- Shows the maker, the serial number and the greatest user weight on the back of a gym machine.
- It sits on a round steel tube of 57 mm diameter, whose straight part is 210 mm long.
- Two M5 rivet nuts are set in the tube on one line along it, 95 mm apart. The screws' heads are 9.5 mm across.
- The text needs a clear field of at least 75 x 15 mm.
- Wiped daily with disinfectant; shoes knock against it.
- 2,000 a year.

A flat plate would touch the tube along one line and leave its edges standing out to catch shoes and cloths. This one is curved to the tube's 28.5 mm radius and lies close all over.

It is 1 mm S235 sheet, laser cut with its holes, then pressed to its curve in a form tool and powder coated. Plate rolls would leave flats along the edges of so narrow a blank. At this thickness it bends easily and stands little proud.

The plate is 110 mm long, which leaves 7.5 mm beyond each hole's centre. It covers 40 degrees of the tube, about 20 mm. Between the screw heads there is an 85 mm field for the text. The holes are 5.5 mm, half a millimetre over the screws, to take up the spacing of the rivet nuts.

A blank plate would miss its first need. After powder coating, the maker, the serial number and the greatest user weight are therefore printed in the field between the screws and sealed under a clear two-part lacquer, as disinfectant and shoes would wear bare ink off. A flatbed UV inkjet printer does it, since every plate has its own serial number. Over text 15 mm high the curve falls away by 1 mm, which the jets still bridge.

The part in CadQuery (millimetres):

```python
"""Rating plate."""

from math import cos, radians, sin
import cadquery as cq

STAB_D = 57
TAG_W = 110
TAG_ARC = 40
TAG_T = 1
TAG_PITCH = 95
M5_HOLE = 5.5


def polar(length, angle):
    return (length * cos(radians(angle)), length * sin(radians(angle)))


r_in = STAB_D / 2
r_out = r_in + TAG_T
start = 90 - TAG_ARC / 2
end = 90 + TAG_ARC / 2

plate = (
    cq.Workplane("YZ")
    .moveTo(*polar(r_in, start))
    .lineTo(*polar(r_out, start))
    .threePointArc((0, r_out), polar(r_out, end))
    .lineTo(*polar(r_in, end))
    .threePointArc((0, r_in), polar(r_in, start))
    .close()
    .extrude(TAG_W / 2, both=True)
)

holes = (
    cq.Workplane("XY")
    .pushPoints([(-TAG_PITCH / 2, 0), (TAG_PITCH / 2, 0)])
    .circle(M5_HOLE / 2)
    .extrude(STAB_D)
)

# The text has no shape here: it is printed and lacquered after powder coating
result = plate.cut(holes)
```
